Under the levelling pivot of a tracked lifting robot, two lugs stand on a 25 mm saddle plate, 130 to 155 mm each side of the centre; this part, one of a pair at 110 mm pitch along the machine, carries the saddle's overhang back to a spine of 100 x 180 mm hollow section (corner radius 16) whose top touches the saddle's underside. With a pane out to one side a lug presses down with about 80 kN, shared by the pair. Four 35 mm leg pins run lengthwise past the spine, 110 mm out and 32 below the saddle's underside, and 90 out and 147 below, and must not touch the part; a leg's box section swings about each lower pin from 10 to 58 degrees below level, its nearest corner 52 mm out along the leg and 26 above the leg's line. We need 60 a year, for outdoor use.

The load sits about 92 mm outside the spine's wall, so each gusset takes 40 kN × 92 mm = 3.7 kN m there. I cut it from 15.9 mm S355 plate and weld it to spine and saddle. One piece hangs round the spine like a U, with 32 mm of plate under it, so left and right overhangs are tied together and not just hung on the spine's thin walls.

Beside the spine the plate is about 210 mm deep: 3.7 kN m on 15.9 × 210²/6 gives some 32 MPa. The top runs out to 163 mm, past the lugs. From there the edge slopes inward to about 126 mm, which leaves the leg's box free to swing at its highest position.

The leg pins pass through 40 mm holes, 2.5 mm clear all round, so these holes need no boring in line with the real pin seats. The opening is 1 mm wider and 1 mm deeper than the spine, for fit-up before welding. Hollow section may come about 1% over size, up to 101 mm wide and 181.8 deep; an opening of 100.4 x 180.2 would be 0.6 too narrow and 1.6 too shallow for that. Even 1 mm over the nominal size is 0.8 too shallow, so the spine is measured before its gussets are cut, and its width and depth are entered in the program, which stands at the nominal 100 x 180. One opening for every spine, 102 x 182.8, would leave 4.6 mm under one that is 1% small, too wide a gap for a sound fillet weld.

CAD program (build123d, mm):

```python
"""Saddle gusset, drawn across the machine: x from its centre, y up, with the saddle's underside at y = 362."""

import math
from build123d import *

T16 = 15.88
T25 = 25.4
WELD_GAP = 1  # the opening's spare width and depth
LEG_PIN = 35
UPPER_PIVOT, LOWER_PIVOT = (110, 330), (90, 215)
SPINE = (100, 180, 8, 16)  # nominal; enter the measured width and depth before the gussets are cut
SPINE_TOP = 362
PIVOT_HALF = 130


def rim(corners, closed=True):
    """Lines and arcs through the corners (x, y) or (x, y, radius)."""
    points, turns = [Vector(*c[:2]) for c in corners], []
    for k, (corner, here) in enumerate(zip(corners, points)):
        if len(corner) < 3 or not corner[2]:
            turns.append((here, None, here))
            continue
        back, on = (points[k - 1] - here).normalized(), (points[(k + 1) % len(points)] - here).normalized()
        half = math.acos(back.dot(on)) / 2
        run = corner[2] / math.tan(half)
        turns.append((here + back * run, here + (back + on).normalized() * (corner[2] / math.sin(half) - corner[2]), here + on * run))
    edges = []
    for k, (start, middle, end) in enumerate(turns):
        if middle is not None:
            edges.append(Edge.make_three_point_arc(start, middle, end))
        following = turns[(k + 1) % len(turns)][0]
        if (closed or k < len(turns) - 1) and (following - end).length > 1e-6:
            edges.append(Edge.make_line(end, following))
    return Wire(edges)


def outline(*corners):
    """A polygon whose corners may carry a radius."""
    face = Face(rim(corners))
    add(face if face.normal_at().Z > 0 else -face)


def holes(d, *centres):
    with Locations(*centres):
        Circle(d / 2, mode=Mode.SUBTRACT)


LEG_PIVOTS = [(s * x, z) for s in (1, -1) for x, z in (UPPER_PIVOT, LOWER_PIVOT)]
WING_HALF = PIVOT_HALF + T25 + 10


def spine_frame(top):
    """The outline of a plate that hangs round the spine, and carries the saddle out to that width."""
    (x, z), half, under = LOWER_PIVOT, (SPINE[0] + WELD_GAP) / 2, SPINE_TOP - SPINE[1] - WELD_GAP
    side = [(half, under, SPINE[3]), (half, SPINE_TOP), (top, SPINE_TOP, 6), (x + 32, z - 36, 34), (half, under - 32, 40)]
    outline(*side, *[(-u, *rest) for u, *rest in reversed(side)])


with BuildPart() as gusset:
    with BuildSketch():
        spine_frame(WING_HALF - 2)
        holes(LEG_PIN + 5, *LEG_PIVOTS)
    extrude(amount=T16)

result = gusset.part
```
